This body clips to a C2050 chain and carries a tipping fruit cradle, its trigger and a lifting roller. Take x from the cradle's middle, heights from the chain's axis. A link's middle, with 6.2 mm holes in its plates, lies at x = 25.9; the strip's ridge is 5.1 down, its lips 8.1 down, 28 wide and 3 thick.

The cradle's 4.5 trunnions sit 5 to the far side, 14 up, and must float 2.8; its 6.6 bar, 20 above them, needs stops 1.2° past upright, so that the trigger's arm can rise and prop the cradle, and at 45° toward the near side. The trigger's 4.5 trunnions sit 20.5 to the near side, 27.5 up. Hubs end 8.5 to 8.8 from x = 0. The trigger's spring hooks into a 1.6 hole, 12.2 to the far side, 21.7 up. The roller's axle rests at x = 42, 40 up, and rises 32. Its yoke is 18.1 wide, with runners 12 wide out to 12.8, and feet 13.8 wide starting 19 below the axle. Discs turn beyond 15.5, but for their 10.9 hubs, which start at 13.3. Fruit weighs 0.25 kg; carriers repeat every 95.25; 2,000 a year.

The roller decides the layout. Only the space between its yoke, 9.05 mm out, and its outer discs, at 15.5, or 13.3 where their hubs pass, is free to guide it. So two cheeks stand there, with faces from 9.2 to 13 mm out, and the runners slide in slots through them. At 53 mm up the slots narrow from 14.2 to 12.4 mm, and the runners' wider feet stop on these lips after 32 mm of lift.

Two cross walls round x = 0 carry cradle and trigger. The cradle's seats are 2.6 mm longer than a plain pivot needs, which with the play gives the float of 2.8. A steep face stops the tipped bar; at 70° it doesn't lift the trunnions out.

The body is 86 mm long, inside the 95.25 spacing. Tongues snap into the link at 25.9, and hooks hold it under the strip's lips. Acetal lets all of it slide dry, and the mould needs three slides.

The model, in CadQuery:

```python
"""Small carriage: x = 0 is the cradle's middle, z = 0 the chain's axis, and -y the near side.

STRIP_Z, RIDGE_Z, LIP_Z and CHAIN_Z are heights above the rail's foot; BEND_X, where link 0 begins, and SMALL's x are places along the rail.
"""

import cadquery as cq
from math import atan2, cos, degrees, radians, sin, tan

DRAFT = 1
DEEP_DRAFT = 0.6
SEAT_D = 4.75
SEAT_THROAT = 3.8
SEAT_LEDGE = 1.4
SEAT_RIM = 4.6
INSIDE_R = 1.3
STRIP_Z = 69
RIDGE_Z = 72
LIP_Z = 66
PITCH = 31.75
ROLLER_D = 10.16
PLATE_H = 15
CHAIN_Z = RIDGE_Z + ROLLER_D / 2
BEND_X = -136
WALL_IN, WALL_OUT, LEG_IN, LEG_OUT = 10.4, 13, 14.5, 17
ROOF_Z, DECK_Z, ROOF_TOP, STEP_Z, LEG_Z = PLATE_H / 2, 9.7, 10, -5, -15.5
SHOE_Z, HOOK_Y, HOOK_Z = STRIP_Z - CHAIN_Z + 0.15, 11, LIP_Z - CHAIN_Z - 0.25  # shoes over the strip's lips and hooks under them let a carrier roll 0.9 degrees
HOOK_RAMP, MOUTH = (1.5, 0.7), (2, 0.8)  # run and rise of the lead-ins on hooks, shoes and legs, for the joints between strips
END_PLATE_IN = 8.6
END_PLATE_T = 3.2
WALL_REACH = END_PLATE_IN + 2 * END_PLATE_T
TONGUE_HALF, TONGUE_Z, TONGUE_T = 3.6, (-3.3, 15), (1.2, 1.6)  # at the tip and at the root; it bends 3.5 over the outer plates, a strain of 3%
STUD_D, STUD_Y, STUD_NOSE = 5.9, 5.5, 1.5
CLIP_GAP, CLIP_HALF, CLIP_OUT, CLIP_TOP = 1.2, 7.4, 12, 17.5
SPRING_HOLE = 1.6
POST_AT, TRIGGER_AT, CRADLE_TIP, CRADLE_FLOAT = (-5, 14), (20.5, 27.5), 45, 2.8
CROSS_WALL_TOP = 35
STOP_AT, STOP_R, STOP_SLOPE = (-5, 34), 3.3, 70  # a hollow bar on the post's other face; tipped, it lands on a face of the cross wall too steep to lift the trunnions
CRADLE_OVER = 1.2  # the bar lets the cradle go so far past upright, for the trigger's arm to rise and prop it
TOGGLE_AT = (-4.5, 26.6)
TOGGLE_REACH = 33.2
TOGGLE_CENTRE = 8
CHEEK_IN, CHEEK_HALF, CHEEK_FOOT, CHEEK_LIP = 9.2, 11, 22, 4  # the cheeks that guide a roller's yoke end deep in the grooves
YOKE_DEEP = 30
YOKE_PLAY = 0.2
RUNNER_OUT = 6
RUNNER_BARB = 6.9
BARB_Z = -19
WINDOW_Z = 4.5  # below this the chain lies open between a carriage's legs
SMALL = dict(x=-19, link=4, ends=(-13, 73), roller=(42, 40), lift=32, skirt=LEG_Z, windows=[(-16, -8), (6, 76)], hooks=[(-1, 4.5)], end_wall=16)


def slope(angle):
    return tan(radians(angle))


def bearing(a, b):
    """Direction from a to b, in degrees."""
    return degrees(atan2(b[1] - a[1], b[0] - a[0]))


def swung(point, about, angle):
    c, s, u, v = cos(radians(angle)), sin(radians(angle)), point[0] - about[0], point[1] - about[1]
    return about[0] + u * c - v * s, about[1] + u * s + v * c


def polar(about, radius, angle):
    return swung((about[0] + radius, about[1]), about, angle)


def chain_link_x(number):
    """Middle of a link, counted from the bend."""
    return BEND_X + (number + 0.5) * PITCH


def cheek_y(z):
    """The inner face of a carriage's cheeks and of every clip."""
    return CHEEK_IN + (z - DECK_Z) * slope(DEEP_DRAFT)


TOGGLE_ANCHOR = polar(TRIGGER_AT, TOGGLE_REACH, bearing(TRIGGER_AT, TOGGLE_AT) + TOGGLE_CENTRE)


def outline(*corners):
    """A sketch through corners (u, v) or (u, v, radius)."""
    points = [c[:2] for c in corners]
    face = cq.Sketch().polygon([*points, points[0]])
    for c in corners:
        if len(c) > 2:
            face = face.vertices(cq.selectors.NearestToPointSelector((*c[:2], 0))).fillet(c[2]).reset()
    return face


def both_sides(half):
    """Corners of a shape that is symmetric about v, from those of its right half."""
    return [*half, *[(-c[0], *c[1:]) for c in reversed(half) if c[0]]]


def panel(u0, u1, v0, v1):
    return outline((u0, v0), (u1, v0), (u1, v1), (u0, v1))


def prism(section, x, half):
    """A section across the lane, extruded from x - half to x + half."""
    return cq.Workplane("YZ", origin=(x - half, 0, 0)).placeSketch(section).extrude(2 * half)


def drafted(plane, origin, profile, amount, taper):
    """A profile extruded with draft and sharp corners; it narrows if taper is positive."""
    (face,) = profile
    start = face.outerWire()
    (end,) = start.offset2D(-abs(amount) * slope(taper), "intersection")
    solid = cq.Solid.makeLoft([start, end.moved(cq.Location((0, 0, amount)))])
    return cq.Workplane(obj=solid.moved(cq.Plane.named(plane, origin).location))


def drafted_plan(near, far, reach, draft=DRAFT):
    """Plan of a cross wall from x = near to far, which thins toward both sides of the lane."""
    lean = reach * slope(draft)
    return outline((near, 0), (near + lean, -reach), (far - lean, -reach), (far, 0), (far - lean, reach), (near + lean, reach))


def saddle_section(skirt, top):
    """Outside of the walls that straddle the chain, and of the legs that straddle the strip."""
    return outline(*both_sides([(LEG_OUT, skirt), (LEG_OUT, STEP_Z, 1), (WALL_OUT, STEP_Z + 1, INSIDE_R), (WALL_OUT, top, 2), (0, top + 0.3)]))


def chain_section(bottom, mouth=0):
    """The room for chain and strip inside a saddle; a mouth widens it at the legs and shoes."""
    shoe, leg = SHOE_Z + mouth, LEG_IN + mouth
    return outline(*both_sides([(leg + (shoe - bottom) * slope(DRAFT), bottom), (leg, shoe, 0.6), (WALL_IN + (ROOF_Z - shoe) * slope(DRAFT), shoe), (WALL_IN, ROOF_Z, INSIDE_R)]))


def cheek_room(top):
    """The room between a carriage's cheeks, above its roof."""
    return outline(*both_sides([(cheek_y(DECK_Z), DECK_Z, INSIDE_R), (cheek_y(top), top)]))


def seat(at, travel=0):
    """A trunnion's seat, open at the top: room to float by travel, two barbs, and their lead-in."""
    r, throat, ledge = SEAT_D / 2, SEAT_THROAT / 2, SEAT_LEDGE + travel
    half = [(r, 0), (r, ledge), (throat, ledge), (throat, ledge + 0.6), (r + 0.3, ledge + 2.5), (r + 0.3, ledge + 5)]
    return (
        cq.Workplane("YZ", origin=(-WALL_REACH, *at))
        .polyline(both_sides(half))
        .threePointArc((0, -r), (r, 0))
        .close()
        .extrude(2 * WALL_REACH)
    )


def chain_room(start, end, bottom):
    """The tunnel through a carrier from x = start to end, with a mouth at both ends."""
    run, rise = MOUTH
    places = ((start - 1, rise), (start, rise), (start + run, 0), (end - run, 0), (end, rise), (end + 1, rise))
    sections = [chain_section(bottom, mouth).moved(cq.Location((0, 0, x))) for x, mouth in places]
    return cq.Workplane("YZ").placeSketch(*sections).loft(ruled=True)


def hook(x, half, side):
    """Reaches under the strip's lip, so that fruit on one side doesn't overturn the chain."""
    face = panel(x - half, x + half, *sorted((side * HOOK_Y, side * (LEG_IN + 1))))
    return drafted("XY", (0, 0, HOOK_Z), face, LEG_Z - HOOK_Z, DRAFT)


def hook_window(x, half, side):
    """The opening in a leg through which the mould forms a hook's top, with a ramp at both ends."""
    run, rise = HOOK_RAMP
    face = outline(*[(x + u, v) for u, v in both_sides([(half + 0.2 - run, HOOK_Z), (half + 0.2, HOOK_Z - rise), (half + 0.2, SHOE_Z)])])
    return drafted("XZ", (0, side * HOOK_Y, 0), face, -side * 8, -DRAFT)


def clip_frames(x, top):
    """The two walls on the roof from which the tongues hang."""
    face = panel(x - CLIP_HALF, x + CLIP_HALF, ROOF_Z + 1, top)
    room = outline(*both_sides([(cheek_y(z), z) for z in (0, top + 1)]))
    return (
        drafted("XZ", (0, -CLIP_OUT, 0), face, 3 - CLIP_OUT / 2, -DRAFT)
        .cut(prism(room, x, 2 * CLIP_HALF))
        .mirror("XZ", union=True)
    )


def clip_window(x, side):
    """The opening round a tongue."""
    half, (tip, root) = TONGUE_HALF + CLIP_GAP, TONGUE_Z
    return drafted("XZ", (0, side * (CHEEK_IN - 1), 0), panel(x - half, x + half, tip - CLIP_GAP, root), -side * 10, -DEEP_DRAFT)


def clip_shaft(x, side):
    """The opening in the roof through which the mould forms a stud's top."""
    half = TONGUE_HALF + CLIP_GAP
    face = panel(x - half, x + half, *sorted((side * (STUD_Y - 1), side * cheek_y(0))))
    return drafted("XY", (0, 0, 0), face, ROOF_TOP + 1, -DEEP_DRAFT)


def stud_ramp():
    """The underside of a stud, which the link's plate wedges aside as the carrier is pushed on."""
    return [(STUD_Y, STUD_NOSE), (cheek_y(0), -STUD_D / 2)]


def clip_tongues(x):
    (tip, root), (thin, thick) = TONGUE_Z, TONGUE_T
    inner = [(cheek_y(root + 1), root + 1), (cheek_y(0), 0), (cheek_y(-tip + 1), tip - 1)]
    blade = outline((x - TONGUE_HALF, root + 1), (x - TONGUE_HALF, tip, 3), (x + TONGUE_HALF, tip, 3), (x + TONGUE_HALF, root + 1))
    section = outline(*inner, (inner[2][0] + thin, tip - 1), (inner[0][0] + thick, root + 1))
    tongue = drafted("XZ", (0, CHEEK_IN - 1, 0), blade, -4, DEEP_DRAFT).intersect(prism(section, x, CLIP_HALF))
    nose = outline(*stud_ramp(), (CLIP_OUT, -STUD_D / 2), (CLIP_OUT, STUD_D), (STUD_Y + 0.2, STUD_D))
    stud = (
        cq.Workplane("XZ", origin=(x, STUD_Y, 0))
        .circle(STUD_D / 2)
        .extrude(STUD_Y - CHEEK_IN - 0.5)
        .intersect(prism(nose, x, STUD_D))
    )
    return tongue.union(stud).mirror("XZ", union=True)


def openings(clip_x, hooks):
    return [cut for side in (-1, 1) for cut in (clip_window(clip_x, side), clip_shaft(clip_x, side), *[hook_window(*at, side) for at in hooks])]


def cross_wall(face, cuts, side):
    """A wall across the lane on that side of x = 0; it thins toward both ends and, above the roof, toward its top."""
    near, far = sorted((side * END_PLATE_IN, side * (END_PLATE_IN + END_PLATE_T)))
    lean = 50 * slope(DEEP_DRAFT)
    plans = [
        drafted_plan(near + thinner, far - thinner, 50, DEEP_DRAFT).moved(cq.Location((0, 0, z)))
        for z, thinner in ((LEG_Z, 0), (ROOF_Z, 0), (ROOF_Z + 50, lean))
    ]
    wall = cq.Workplane("XY").placeSketch(*plans).loft(ruled=True).intersect(prism(face, 0, WALL_REACH))
    for cut in cuts:
        wall = wall.cut(cut)
    return wall


def clip_x(size):
    return abs(chain_link_x(size["link"]) - size["x"])


def carriage_cuts():
    """The cradle's seat with a slit beside it, the hollow whose ends stop the post's bar, and the trigger's seat and spring hole."""
    (y, z), back = POST_AT, swung(STOP_AT, POST_AT, CRADLE_OVER)[0] - STOP_R
    touch = polar(swung(STOP_AT, POST_AT, -CRADLE_TIP), STOP_R, STOP_SLOPE - 90)
    floor, slit, landed = z + CRADLE_FLOAT + SEAT_RIM - 0.4, y + SEAT_RIM + 1.6, [(*polar(touch, -STOP_R, STOP_SLOPE), INSIDE_R), polar(touch, 2, STOP_SLOPE)]
    hollow = outline((back, CROSS_WALL_TOP + 2), (back, floor + 4), (y - SEAT_D / 2, floor), (y + SEAT_RIM, floor), (y + SEAT_RIM, z - 1, 0.7), (slit, z - 1, 0.7), (slit, floor + 0.5),
                     *landed, (landed[1][0], CROSS_WALL_TOP + 2))
    spring_hole = cq.Workplane("YZ", origin=(-WALL_REACH, *TOGGLE_ANCHOR)).circle(SPRING_HOLE / 2).extrude(2 * WALL_REACH)
    return [prism(hollow, 0, WALL_REACH), seat(POST_AT, CRADLE_FLOAT - 0.2), seat(TRIGGER_AT), spring_hole]


def carriage_walls():
    """Two cross walls carry the cradle and, in a lug beside the chain, its trigger.

    They are drawn with the trigger at +y, and turned to bring it to the near side.
    """
    (y, z), rim = TRIGGER_AT, SEAT_RIM
    face = outline((WALL_OUT - 1, WINDOW_Z + 1), (WALL_OUT + 1, z - 12, 4), (y + rim, z - 3, 4), (y + rim, z + rim - 0.4, 1), (y - 3, z + rim - 0.2), (y - rim - 1, CROSS_WALL_TOP - 0.3, 1), (0, CROSS_WALL_TOP),
                   (-WALL_OUT - 2, CROSS_WALL_TOP - 0.3, 1.5), (-WALL_OUT - 2, ROOF_TOP + 2, 4), (1 - WALL_OUT, WINDOW_Z + 1))
    return [cross_wall(face, carriage_cuts(), side).rotate((0, 0, 0), (0, 0, 1), 180) for side in (1, -1)]


size = SMALL

(x0, x1), (axle_x, axle_z), skirt, wall_z = size["ends"], size["roller"], size["skirt"], size["end_wall"]
lip_z = axle_z + size["lift"] + BARB_Z
top, wide, narrow = lip_z + CHEEK_LIP, RUNNER_BARB + YOKE_PLAY, RUNNER_OUT + YOKE_PLAY

# height above the roof at which the cheeks' edge meets the slope of the end wall
meet = (axle_x + CHEEK_FOOT - (x1 - 12)) / (1 + (CHEEK_FOOT - CHEEK_HALF - 1) / (axle_z - 8 - ROOF_TOP))
side_view = outline(
    (x0, skirt, 2), (x1, skirt, 2), (x1, wall_z, 2), (x1 - 6, wall_z, 2), (x1 - 12 + meet, ROOF_TOP + meet),
    (axle_x + CHEEK_HALF + 1, axle_z - 8, 20), (axle_x + CHEEK_HALF, top, 3),
    (axle_x - CHEEK_HALF, top, 3), (axle_x - CHEEK_HALF - 1, axle_z - 8, 20),
    (axle_x - CHEEK_FOOT, ROOF_TOP), (x0, ROOF_TOP, 1),
)
guide = outline(*[(axle_x + u, v) for u, v in both_sides([(wide, axle_z - YOKE_DEEP + 1), (wide, lip_z), (narrow, lip_z), (narrow, top - 1.5), (wide + 0.4, top + 1)])])

body = (
    drafted("XZ", (0, 0, 0), side_view, LEG_OUT + 1, DRAFT)
    .union(drafted("XZ", (0, 0, 0), side_view, -LEG_OUT - 1, DRAFT))
    .intersect(prism(saddle_section(skirt - 1, top + 3), 0, 2 * x1))
)
for side in (-1, 1):
    for a, b in size["windows"]:
        window = outline((a, skirt - 2), (b, skirt - 2), (b, WINDOW_Z, 2), (a, WINDOW_Z, 2))
        body = body.cut(drafted("XZ", (0, side * (WALL_IN - 1), 0), window, -side * 10, -DRAFT))
    body = body.cut(drafted("XZ", (0, side * (CHEEK_IN - 1), 0), guide, -side * 10, -DEEP_DRAFT))
body = body.cut(prism(cheek_room(top + 1), 0, 2 * x1))
for part in (clip_frames(clip_x(size), CLIP_TOP), *carriage_walls()):
    body = body.union(part)
end_wall = (
    cq.Workplane("XY", origin=(x1 - 2.25, 0, ROOF_Z))
    .rect(2.5, 2 * (WALL_IN + 1))
    .extrude(wall_z - ROOF_Z - 1, taper=DRAFT)
)
body = body.union(end_wall).cut(chain_room(x0, x1, skirt - 2))
for at in size["hooks"]:
    for side in (-1, 1):
        body = body.union(hook(*at, side))
for opening in openings(clip_x(size), size["hooks"]):
    body = body.cut(opening)

result = body.union(clip_tongues(clip_x(size)))
```
